Four small toothed-belt pulleys in a robot's wrist are open at their outer end. Each needs something that keeps the pulley on its shaft and the belt on the pulley. Datum: the pulley's outer face, on its axis.

- Pulley: 61.8 mm across its teeth, 13 mm wide, bore 20 mm.
- Belt: 12 mm wide; its back runs at a diameter of 65.8 mm.
- Shaft: ends 0.5 mm below the datum, with an M6 thread in its centre for a button-head screw.
- The cover's wall is 37 mm from the axis, and its roof 7 mm above the datum.
- Speed up to 3,700 rpm, in a closed dry space.
- 4,000 a year.

One flat disc does both jobs. It is 68 mm across, so its rim stands 1.1 mm above the belt's back and guides the belt, yet stays 3 mm clear of the cover's wall.

The single 6.6 mm hole takes the M6 screw. Because the shaft ends below the pulley's face, the screw pulls the disc onto the pulley and not onto the shaft. At 2 mm thick the disc bridges the 20 mm bore, and with the screw's head it stays below the roof. The screw is tightened to only 3 N·m, with locking fluid: that pulls with about 2.5 kN, and the disc gives way over the bore at about 5 kN. The usual 10 N·m for M6 would pull with about 8 kN and dish the disc onto the shaft. Belt forces on the rim are small, so S235 sheet is enough. The disc is laser-cut and needs no turning.

The part in FreeCAD (millimetres):

```python
"""Pulley disc."""

import FreeCAD as App
import Part
from FreeCAD import Vector

PULLEY_DISC = (68, 6.6, 2)


def disc(d, hole, thickness):
    body = Part.makeCylinder(d / 2, thickness)
    return body.cut(Part.makeCylinder(hole / 2, thickness))


washer = disc(*PULLEY_DISC)

result = washer
Part.show(result)
```
